Design the axle that ties a rail robot's wheel to its belt pulley through two 6201 bearings. From the wheel's inner face, the stack on a 12 mm bore is: wheel hub 0 to 21 mm, spacer to 25.5, bearings to 45.5, spacer to 50, and pulley to 78; hub and pulley have 4 mm keyways, and the hub has a recess 18 mm wide and 3 deep at its inner face, beyond which nothing may stand because rail hangers pass there. The rail pushes on the tread with 270 N at 40° to the vertical, 7.4 mm from the inner face and 28 mm below the axis, the belt pulls with up to 400 N at 68 mm, and the torque peaks at 5 N m. It works in dripping water; 300 a year, 60 of which carry a measuring ring as long as the pulley.

Everything on the axle should be clamped as one stack, so I give it a head at one end and a thread at the other. The head, 17 mm across and 3 thick, sinks into the hub's recess and stays flush. A lock nut on M10 x 1 draws hub, spacers, inner rings and pulley together; a relief 2 mm wide ends the 12 mm seat before the thread.

The belt sets the strength. Its 400 N acts 27.5 mm outside the outer bearing's middle: 11 N m, or 65 MPa in a 12 mm shaft. The rail's push points almost at the inner bearing, so it bends the axle little. Stainless 303 carries this, turns well and doesn't rust.

Two slots, 10 x 4 and 2.5 deep, centred at 10 and 60 mm, hold the keys for wheel and pulley. The axle is turned against the tailstock, then the slots are milled.

CAD program (CadQuery, mm):

```python
"""Long axle."""

import cadquery as cq

HUB_L = 21
AXLE_D, AXLE_HEAD_D, AXLE_HEAD_T, AXLE_THREAD, THREAD_L, RELIEF_W = 12, 17, 3, 10, 13, 2
SPACER_L, PULLEY_W, PULLEY_HUB_L = 4.5, 20, 8
PULLEY_L = PULLEY_HUB_L + PULLEY_W
WHEEL_BEARING = (12, 32, 10)  # 6201
BEARING_PAIR = 2 * WHEEL_BEARING[2]
AXLE_GRIP = HUB_L + 2 * SPACER_L + BEARING_PAIR  # from the head's outer face to the pulley
KEY_W = 4
KEY_L = 10
KEY_SUNK = 2.5
HUB_KEY_Z, PULLEY_KEY_Z = 10, AXLE_GRIP + 10
LEAD_IN = 0.5
UP = (0, 0, 1)
LEFT = (-1, 0, 0)


def key_slot(d, z, sunk=KEY_SUNK, length=KEY_L, width=KEY_W):
    """The slot for a key in the -x side of a shaft."""
    plane = cq.Plane(origin=(sunk - d / 2, 0, z), xDir=UP, normal=LEFT)
    return cq.Workplane(plane).slot2D(length, width)


grip = AXLE_GRIP + PULLEY_L
keys = (HUB_KEY_Z, PULLEY_KEY_Z)

shaft = (
    cq.Workplane("XY")
    .circle(AXLE_HEAD_D / 2)
    .extrude(AXLE_HEAD_T)
    .faces("<Z")
    .edges()
    .chamfer(LEAD_IN)
    .faces(">Z")
    .workplane()
    .circle(AXLE_D / 2)
    .extrude(grip - RELIEF_W - AXLE_HEAD_T)
    .faces(">Z")
    .edges()
    .chamfer(LEAD_IN)
    .faces(">Z")
    .workplane()
    .circle((AXLE_THREAD - 1.6) / 2)
    .extrude(RELIEF_W)
    .faces(">Z")
    .workplane()
    .circle(AXLE_THREAD / 2)
    .extrude(THREAD_L)
    .faces(">Z")
    .edges()
    .chamfer(LEAD_IN)
)
for z in keys:
    shaft = shaft.cut(key_slot(AXLE_D, z).extrude(KEY_W))

result = shaft
```
